- Covers four AA cells in the underside of a floor robot. Children must not open it by hand, and nothing may get lost when the cells are changed.
- Datum: floor under the robot's centre, +y forward.
- Base floor: z = 2.7 to 4.0. Its opening is 62.5 x 65.1 mm, centred at y = -8, with a round-ended bay 10.1 mm wide that runs back past y = -47.8.
- Along the front edge, y = 24.5, the base has windows above its floor at x = ±20, 9 mm wide, up to z = 6.4.
- A fixed M2.5 nut at (0, -47.8), z = 8.1 to 10.1. Below it is a face at z = 6.6, in a recess 9 mm across.
- Screw: M2.5 x 6, head 4.9 x 2.1 mm, with a 1.8 mm waist for 2.5 mm under the head.
- Cells: along x, 14.3 mm across, axes at z = 11.8; 92 g in all. The base's cradles over them, at x = ±14, reach down to z = 14.5.
- The underside stays flush. Parcel drops. 200,000 a year.

A screw answers the child-safety demand, and one is enough if the other edge hooks in. The door is a flat ABS moulding of 62 x 64.6 mm, 1.3 mm thick like the floor around it, with a 0.25 mm gap.

Two tongues, 8 mm wide, stand 2.4 mm out from the front edge and lie over the base's floor. The door goes in tilted and swings shut.

At the rear, an ear carries the screw. A cup of 5.7 mm sinks the head, which ends 0.3 mm inside the underside. The seat above it is 1.5 mm thick and has one turn of M2.5 thread. The screw is run through this once; its thin waist then turns freely, and the screw stays with the door.

Two low ribs at x = ±14 end 0.2 mm under the cells. In a drop the cells land on these ribs, but the door is too weak to hold them by itself: only the tongues and the screw carry it, 72 mm apart. At 50 g the cells press with 0.092 x 50 x 9.81 = 45 N, and a 1.3 mm ABS sheet 62 mm wide then bows by about 8 mm. The cells are out of their cradles after 4.45 mm. So the robot must be packed standing on a flat carton floor, with no hollow under the door. This stops the door after 2.7 mm, and the cells, at most 2.9 mm down, stay in their cradles.

The part in build123d (millimetres):

```python
"""Battery door."""

from functools import cache
from math import radians, tan
from build123d import *

WALL = 1.5
RIB = 1.0
DRAFT = 1.0
LEAD_IN = 0.3
PLAY = 0.2
SEAT_D = 5.7
BASE_Z = 2.7
FLOOR_T = 1.3
FLOOR_Z = BASE_Z + FLOOR_T
CELL_D = 14.3
CELLS, CELL_PITCH, BAY_Y, ROOF_Z = 4, 15.2, -8, 19.4
CELL_Z = (FLOOR_Z + ROOF_Z + PLAY) / 2
CRADLE_X = 14
PLATE_X = 27.7
PLATE_T = 0.4
BAY_L, BAY_W = 2 * (PLATE_X + PLATE_T + RIB), CELLS * CELL_PITCH
DOOR_L = BAY_L + 3.8
DOOR_W = BAY_W + 3.8
DOOR_SCREW_Y, DOOR_SEAT_Z, DOOR_EAR_D = BAY_Y - DOOR_W / 2 - 7.5, 5.1, 8.6
DOOR_TONGUE_X = 20
DOOR_TONGUE_W = 8
DOOR_TONGUE_L = 2.4
DOOR_SCREW_D = 2.5
UP = (Align.CENTER, Align.CENTER, Align.MIN)
CUT = Mode.SUBTRACT


def lean(height, draft=DRAFT):
    return abs(height) * tan(radians(draft))


def outline(points, plane=Plane.XZ):
    """A closed sketch through points; a third number rounds that corner."""
    with BuildSketch(plane, mode=Mode.PRIVATE) as sketch:
        Polygon(*[point[:2] for point in points], align=None)
        for x, y, radius in (point for point in points if len(point) == 3):
            fillet(sketch.vertices().sort_by_distance((x, y, 0))[0], radius)
    return sketch.sketch


def post(d, z0, z1, draft=DRAFT, mode=Mode.ADD):
    """A round boss or hole, d across at z0, that narrows by its draft toward z1."""
    radii = d / 2, d / 2 - lean(z1 - z0, draft)
    with Locations((0, 0, min(z0, z1))):
        if draft:
            Cone(*(radii if z1 > z0 else radii[::-1]), abs(z1 - z0), align=UP, mode=mode)
        else:
            Cylinder(d / 2, abs(z1 - z0), align=UP, mode=mode)


def slab(length, width, z0, z1, radius=0, draft=DRAFT, mode=Mode.ADD, edge=0):
    """A rib, block or pocket, length by width at z0, that narrows by its draft toward z1; edge rounds it there."""
    with BuildPart(mode=Mode.PRIVATE) as block:
        with BuildSketch(Plane.XY.offset(z0)):
            RectangleRounded(length, width, radius) if radius else Rectangle(length, width)
        extrude(amount=z1 - z0, taper=draft)
        if edge:
            fillet(block.edges().group_by(Axis.Z)[-1 if z1 > z0 else 0], edge)
    add(block.part, mode=mode)


def bore(d, z0, z1, draft=0):
    """A hole from z0 to z1, with a lead-in at z0."""
    post(d, z0, z1, draft, CUT)
    post(d + 2 * LEAD_IN, z0, z0 + (LEAD_IN if z1 > z0 else -LEAD_IN), 45, CUT)


def pair(x=0, y=0):
    """A place and its twin, half a turn about z."""
    return Locations(*[Rot(0, 0, angle) * Pos(x, y) for angle in (0, 180)])


DOOR_FRONT = BAY_Y + DOOR_W / 2
DOOR_TONGUES = [(DOOR_TONGUE_X, DOOR_FRONT), (-DOOR_TONGUE_X, DOOR_FRONT)]


def door_outline(grow=0):
    with BuildSketch(Plane.XY.offset(BASE_Z), mode=Mode.PRIVATE) as door:
        with Locations((0, BAY_Y)):
            RectangleRounded(DOOR_L + 2 * grow, DOOR_W + 2 * grow, 2 + grow)
        with Locations((0, DOOR_SCREW_Y + 5)):
            SlotCenterToCenter(10, DOOR_EAR_D + 1 + 2 * grow, rotation=90)
    return door.sketch


@cache
def make_battery_door():
    with BuildPart() as door:
        extrude(door_outline(), FLOOR_T)
        with Locations((0, DOOR_SCREW_Y)):
            post(DOOR_EAR_D, FLOOR_Z, DOOR_SEAT_Z + WALL)
            post(SEAT_D, BASE_Z, DOOR_SEAT_Z, mode=CUT)
            # One turn of thread, where the mould's two pins meet, keeps the screw in the door; drawn plain
            bore(DOOR_SCREW_D, DOOR_SEAT_Z, DOOR_SEAT_Z + WALL)
        tongue = [(-1.6, FLOOR_Z), (0, FLOOR_Z), (0, FLOOR_Z + PLAY), (DOOR_TONGUE_L - 0.6, FLOOR_Z + PLAY),
                  (DOOR_TONGUE_L, FLOOR_Z + 0.6), (DOOR_TONGUE_L, FLOOR_Z + 1.4), (-1.5, FLOOR_Z + 1.4)]
        for x, edge in DOOR_TONGUES:
            extrude(outline([(edge + y, z) for y, z in tongue], Plane.YZ.offset(x)), DOOR_TONGUE_W / 2, both=True)
        # Ribs that keep the cells in their cradles
        with Locations((0, BAY_Y)), pair(x=CRADLE_X):
            slab(RIB, BAY_W - 6, FLOOR_Z, CELL_Z - CELL_D / 2 - PLAY)
    return door.part


result = make_battery_door()
```
